- Outboard end of a hub motor's rotor; turns with it. Depths run inward from its outer face.
- Rotor ring: steel, bore 61 mm, end at 2.2; magnets inside from 6.25.
- Bearing: 10 × 22 × 6 mm, held by its bore, from 7.5 to 13.5.
- Angle magnet: disc 6 × 2.5 mm on the axis, face at 16.
- Outer cap: centred by a 59.3 mm lip 0.8 deep; three M2.5 screws on a 21 mm circle reach 3.9 in.
- Fixed parts: shaft end at 7.5, out to radius 13; stator tongue at 7, from radius 12.25; coils at 4.4 near radius 26. All may come 0.3 closer.
- Bearing load: 198 N radial, 60 N axial.
- IP54, also with the cap off.
- 30,000 a year.

I cast this in A380 and turn the spigot, bearing stub and magnet well in one chucking, so ring, bearing and angle magnet share an axis. The cap's centring step is turned too.

The spigot is 61.06 mm, a 0.06 mm press, with a shallow groove for sealing adhesive. The end wall is 1.8 mm and thickens towards the hub, where the bearing load comes in. The stub is 9.98 mm and hollow from outside, so that the casting has no thick core. The bearing's inner ring has 0.02 mm of play on it and turns under the load, so it is bonded on with retaining adhesive. At the stub's root 198 N × 3 mm gives about 7 MPa.

Cap screws through an open hole would let water in, so the threads are blind. Each has a 5 mm boss inside, reaching a depth of 6.8 mm. The hole is 5.3 mm deep at full diameter, and 0.86 mm of metal is left under the drill's point. The bosses sweep close past the stator's tongue. Their ends are 45° cones, which leaves 1.35 mm there along the axle, and about 1 mm after the 0.3 mm shift.

The model, in OpenSCAD:

```openscad
// Rotor end. z runs outward along the axle and the outer face is at z = 18.8, so a depth from that face is 18.8 - z.

$fn = 180;
eps = 0.01;

LEAD = 0.3;  // lead-in chamfer on seats and spigots
DRAFT = 3;  // on the walls of die castings, degrees
CAST_R = 0.8;  // inside corners of die castings
MOTOR_L = 40.3;
TYRE_W = 43;
BACK_Z = -TYRE_W / 2;
FRONT_Z = BACK_Z + MOTOR_L;
CAP_SCREW_CIRCLE = 21;
FIRST_CAP_SCREW = 104.5;
CAP_TAP_L = 4.6;
RING_BORE = 61;
RING_END_Z = 16.6;
COVER_PRESS = 0.06;
BOND_W = 1.4;
BOND_DEPTH = 0.15;
RIM_WALL = 2.2;
SHAFT_END_Z = 11.3;
FRONT_BEARING = [10, 22, 6];
RING_PLAY = 0.02;
SHEETS = 42;
SHEET_T = 0.5;
STACK_Z = -9.2;  // the tongues stay clear of the screw bosses after the 0.3 mm shift
STACK_L = SHEETS * SHEET_T;
STACK_MID_Z = STACK_Z + STACK_L / 2;
MAGNET_L = 22.5;
GLUE_LINE = 0.03;
MAGNET_Z = STACK_MID_Z - MAGNET_L / 2;
ENCODER_MAGNET_D = 6;
ENCODER_MAGNET_H = 2.5;
ENCODER_MAGNET_Z = 2.8;
END_FLANGE_D = 63.2;
END_WALL = 1.8;
PILOT_D = 59;
PILOT_H = 1;
SPIGOT_Z = MAGNET_Z + MAGNET_L + 0.3;
HUB_D = 12.6;
WEB_D = 32;
WEB_H = 1.3;
CORE_D = 8.4;
CORE_FLOOR_D = 5.4;
CORE_Z = 7;
SCREW_BOSS_D = 5;
SCREW_BOSS_Z = 12;
SCREW_BOSS_CONE = 1.9;

// How far a drafted wall moves over its height.
function lean(height, degrees = DRAFT) = abs(height) * tan(degrees);

function unit(v) = v / norm(v);

// The arc that blends corner p, between its neighbours a and b, with radius r.
function blend(a, p, b, r, steps = 16) =
    let (
        ua = unit(a - p),
        ub = unit(b - p),
        half = acos(ua * ub) / 2,
        centre = p + unit(ua + ub) * r / sin(half),
        from = p + ua * r / tan(half) - centre,
        start = atan2(from[1], from[0]),
        sweep = -sign(cross(ua, ub)) * (180 - 2 * half)
    )
    [for (i = [0:steps])
        let (angle = start + sweep * i / steps)
        centre + r * [cos(angle), sin(angle)]];

function flat(c) = [c[0], c[1]];

// A closed half section through corners [u, v] or [u, v, blend radius].
module outline(corners) {
    n = len(corners);
    polygon([for (i = [0:n - 1])
        let (c = corners[i])
        each len(c) == 3
            ? blend(flat(corners[(i + n - 1) % n]), flat(c), flat(corners[(i + 1) % n]), c[2])
            : [c]]);
}

function drilled_depth(tap_length, pitch) = tap_length + 1.6 * pitch;

// A tapped hole down from z = 0, with its core hole and drill point.
module blind_hole(d, pitch, length) {
    core = (d - pitch) / 2;
    deep = drilled_depth(length, pitch);
    rotate_extrude()
        outline([[0, eps], [d / 2, eps], [d / 2, -length], [core, -length],
                 [core, -deep], [0, -deep - 0.6 * core]]);
}

// A shallow groove round a spigot, along z or against it. It keeps a ring of adhesive, which seals and holds when frost eases the press.
function bond_groove(r, z, way) =
    [for (g = [[0, -0.5], [BOND_DEPTH, -0.25], [BOND_DEPTH, 0.25], [0, 0.5]])
        [r - g[0], z + way * g[1] * BOND_W]];

// The rotor end's half section in runs; pilot, spigot, stub and well are turned, the others stay as cast.
module rotor_end_section() {
    spigot_r = (RING_BORE + COVER_PRESS) / 2;
    stub_r = (FRONT_BEARING[0] - RING_PLAY) / 2;
    hub = HUB_D / 2;
    well_r = ENCODER_MAGNET_D / 2 + GLUE_LINE;
    step = FRONT_Z - PILOT_H;
    roof = FRONT_Z - END_WALL;
    rim = RING_BORE / 2 - RIM_WALL;
    tip = ENCODER_MAGNET_Z;

    core = [[0, CORE_Z], [CORE_FLOOR_D / 2, CORE_Z, CAST_R], [CORE_D / 2, FRONT_Z, CAST_R]];
    face = [[PILOT_D / 2 - LEAD, FRONT_Z], [PILOT_D / 2, FRONT_Z - LEAD],
            [PILOT_D / 2, step], [END_FLANGE_D / 2, step]];
    spigot = [[END_FLANGE_D / 2, RING_END_Z], [spigot_r, RING_END_Z],
              each bond_groove(spigot_r, (RING_END_Z + SPIGOT_Z) / 2, -1),
              [spigot_r, SPIGOT_Z + LEAD], [spigot_r - LEAD, SPIGOT_Z], [rim, SPIGOT_Z]];
    dish = [[rim - lean(roof - SPIGOT_Z, 5), roof, CAST_R], [WEB_D / 2, roof],
            [hub + lean(roof - WEB_H - SHAFT_END_Z), roof - WEB_H, CAST_R]];
    stub = [[hub, SHAFT_END_Z], [stub_r, SHAFT_END_Z], [stub_r, tip + 0.5], [stub_r - 0.5, tip]];
    well = [[well_r + LEAD, tip], [well_r, tip + LEAD],
            [well_r, tip + ENCODER_MAGNET_H], [0, tip + ENCODER_MAGNET_H]];

    outline(concat(core, face, spigot, dish, stub, well));
}

module screw_boss() {
    r = SCREW_BOSS_D / 2;
    neck = SCREW_BOSS_Z + SCREW_BOSS_CONE;
    roof = FRONT_Z - END_WALL;
    rotate_extrude()
        outline([[0, SCREW_BOSS_Z], [r - SCREW_BOSS_CONE, SCREW_BOSS_Z], [r, neck],
                 [r + lean(roof - neck), roof], [0, roof]]);
}

module at_cap_screws() {
    for (i = [0:2])
        rotate([0, 0, FIRST_CAP_SCREW + i * 120])
            translate([CAP_SCREW_CIRCLE / 2, 0, 0])
                children();
}

// The rotor end with the three bosses that keep the cap's tapped holes blind.
module rotor_end_body() {
    union() {
        rotate_extrude() rotor_end_section();
        at_cap_screws() screw_boss();
    }
}

difference() {
    rotor_end_body();
    translate([0, 0, FRONT_Z])
        at_cap_screws() blind_hole(2.5, 0.45, CAP_TAP_L);
}
```
